- Carries a wire cable basket beside and below a conveyor. Two of them share a basket 1.7 m long.
- Datum: an M8 bolt's axis at the conveyor's outer wall; distances are out from the wall and down.
- The bolt goes into a tapped bar behind the wall. The wall ends 17 mm below it.
- Basket: 100 mm wide and 50 mm high, its underside 130 mm down and its middle 58 mm out. Its nearest wires are 4.6 mm from the wall's plane.
- An M6 bolt at the basket's middle clamps it.
- Load with cables: 40 N on the heavier-laden hanger.
- Rinsed; 80 a year.

The basket needs a shelf under it and a way up to the bolt. An L from one strip gives both with a single fold. It is laser-cut from 4 mm stainless 304, 30 mm wide, and folded at 5 mm inside radius.

The upright lies flat on the wall and runs on down past the basket's near side. Its 4 mm leave 0.6 mm to the nearest wires, so thicker sheet wouldn't go in.

The shelf's top is 130 mm below the bolt and it reaches 100 mm out, which supports most of the basket's width. With 40 N at 58 mm, the root carries 2.3 N m on 80 mm³, or 29 MPa.

The holes are 9 mm for the M8 and 6.6 mm for the M6. One bolt is enough at the top, because the basket ties both hangers together and keeps them from swinging.

The model, in build123d:

```python
"""Basket hanger. The origin is its bolt hole, on the conveyor's side."""

from build123d import *

BEND_R = {0.5: 1, 1.5: 1.5, 2: 2, 3: 4, 4: 5}  # inside radius by thickness
CLEAR = {3: 3.4, 4: 4.5, 5: 5.5, 6: 6.6, 8: 9, 10: 11, 12: 13}
SIDE_X = 65
ROLLER_Z = 750
HANGER_W = 30
HANGER_T = 4
BASKET_Z = 620
BASKET_W = 100
WIRE_D = 4
BASKET_X = -(SIDE_X + HANGER_T + WIRE_D + BASKET_W / 2)
X = Vector(1, 0, 0)
Z = Vector(0, 0, 1)
CUT = Mode.SUBTRACT
UP = (Align.CENTER, Align.CENTER, Align.MIN)


def facing(point, way, x_dir=None):
    """A place at point whose z runs along way."""
    return Plane(point, x_dir=x_dir, z_dir=way).location


def boss(d, start, way, length, mode=Mode.ADD):
    with Locations(facing(start, way)):
        Cylinder(d / 2, length, align=UP, mode=mode)


def bore(d, start, way, length):
    boss(d, start, way, length, CUT)


def folded(plane, t, *corners):
    """Section of bent sheet, through the corners of its middle line."""
    with BuildSketch(plane) as section:
        with BuildLine():
            FilletPolyline(*corners, radius=BEND_R[t] + t / 2)
        trace(line_width=t)
    return section.sketch


low, m = BASKET_Z - ROLLER_Z, HANGER_T / 2
with BuildPart() as hanger:
    extrude(folded(Plane.XZ, HANGER_T, (-m, 20), (-m, low - m), (-BASKET_W, low - m)), HANGER_W / 2, both=True)
    fillet(hanger.edges().filter_by(Axis.X).group_by(Axis.Z)[-1] + hanger.edges().filter_by(Axis.Z).group_by(Axis.X)[0], 3)
    bore(CLEAR[8], (0, 0, 0), -X, HANGER_T)
    bore(CLEAR[6], (BASKET_X + SIDE_X, 0, low), -Z, HANGER_T)

result = hanger.part
```
